Two sprung pins lock a drive shaft's yoke onto the tractor's stub; please design one. It runs crosswise, its axis 22 mm from the stub's. Zero is the point nearest the stub's axis.

The yoke's bore is 14 mm up to +3.5 mm, narrows there with a drill-point cone to 8.3 mm, and opens to 14 mm again at +12.5 mm for a spring. The boss ends at -27 mm, and the nut's stop is at +25 mm. The M8 lock nut, 9.2 mm high, is also the push button. The spring is 37 mm long free, 2.1 N/mm, and must keep 12.5 mm.

The stub is 34.9 mm across, with a groove 29.4 mm at its root; one 8.7 mm spline lies centred under the pin. At rest the pin blocks that spline, and pressed it lets it pass, at 60 N or less. It holds 4 kN in mud and wet. 40,000 a year.

A thick part locks and a thin stem lets the stub pass. The thick part is 13.75 mm, loose by 0.25 mm in its bore. It reaches 2.3 mm inside the stub's outer circle and clears the groove's root by 0.4 mm. The 8 mm stem clears the stub by 0.55 mm.

A cone between the two matches the drilled step, and stops the pin at rest. The spline is free after about 9 mm of travel. I place the nut's underside at +43 mm, which gives 18 mm to its stop; the spring then needs 33 N to release and 51 N at the end.

The pin is cold-formed in 42CrMo4, since the stem keeps a third of the thick part's area, and the M8 thread is rolled. Only the locking part is hardened, so the thread stays tough. Zinc plating keeps off rust.

The thick end stands out to -33 mm. Its last 5 mm have flats, 12 mm across, clear of the boss, to hold the pin while the nut goes on.

The model, in CadQuery:

```python
"""Tractor pin."""

from math import radians, tan
import cadquery as cq

PIN_BORE = 14
PIN_SEAT = 3.5
PIN_D = 13.75
STEM_D = 8
PIN_AF = 12
PIN_FLAT_L = 5
PIN_CHAMFER = 0.6
LOCK_NUT_H = 9.2
DRILL_CONE = tan(radians(31))
TRACTOR_PIN = dict(end=33, nut=43, travel=18, free=37)  # its flats stand clear of the boss


def pin_profile(pin):
    """(r, z) of a locking pin at rest; z = 0 lies level with the shaft's axis."""
    r, stem_r, tip = PIN_D / 2, STEM_D / 2, pin["nut"] + LOCK_NUT_H
    seat = lambda at: (at, PIN_SEAT + (PIN_BORE / 2 - at) * DRILL_CONE)
    return [(0, -pin["end"]), (r - PIN_CHAMFER, -pin["end"]), (r, PIN_CHAMFER - pin["end"]), seat(r), seat(stem_r),
            (stem_r, tip - PIN_CHAMFER), (stem_r - PIN_CHAMFER, tip), (0, tip)]


pin = TRACTOR_PIN

body = cq.Workplane("XZ").polyline(pin_profile(pin)).close().revolve(360, (0, 0, 0), (0, 1, 0))

# Spanner flats
flats = (
    cq.Workplane("XY", origin=(0, 0, -pin["end"]))
    .rarray(PIN_AF + PIN_D, 1, 2, 1)
    .rect(PIN_D, 2 * PIN_D)
    .extrude(PIN_FLAT_L)
)

result = body.cut(flats)
```
